A sheet-metal cover over a machine's controls has to stand well ahead of the frame and come off for service. Four of these parts carry it. Distances are from the front face of the frame's bars.

- Bars: steel, 15 mm thick, tapped M10 right through.
- Cover: 2 mm sheet with 12 mm holes, inner face 229 mm ahead. It weighs about 11 kg.
- Outside, each hole gets a 2 mm washer and an M10 dome nut with room for 12 mm of thread.
- The part must stay in the bar when the nut is undone, and be tightened with an ordinary spanner.
- Coolant mist is possible.
- 240 a year.

Hexagon bar gives spanner flats over the whole length without milling, so the post is sawn from 17 mm bar and given an M10 stud at each end. Between the shoulders it is 229 mm long, which sets the cover's distance.

Both studs are 14 mm. In the bar that stays 1 mm short of the rear face. At the cover, sheet and washer take 4 mm, and 10 go into the nut without bottoming.

A groove 3 mm wide and 7.8 in diameter at each shoulder ends the thread, so the shoulder pulls up tight. A quarter of the cover is 27 N, or 6 N·m at the bar. The tightened shoulder takes it, with threadlocker to keep the post in when the nut is undone. S355 is ample here, and zinc protects it.

The part in CadQuery (millimetres):

```python
"""Front post."""

import math

import cadquery as cq

COLUMN_W = 180
BAR_T = 15
POST_AF = 17
POST_THREAD = 10
POST_STUD = 14
POST_RELIEF = (7.8, 3)
COVER_T = 2
FRONT_REACH = 336


def post_length(reach):
    return reach - COVER_T - COLUMN_W / 2 - BAR_T


reach = FRONT_REACH

long = post_length(reach)
relief_d, relief_w = POST_RELIEF

post = cq.Workplane("XY").polygon(6, POST_AF / math.cos(math.pi / 6)).extrude(long)
for end in ("<Z", ">Z"):
    post = (
        post.faces(end).workplane()
        .circle(relief_d / 2).extrude(relief_w)
        .faces(end).workplane()
        .circle(POST_THREAD / 2).extrude(POST_STUD - relief_w)
        .faces(end).edges().chamfer(1)
    )

result = post
```
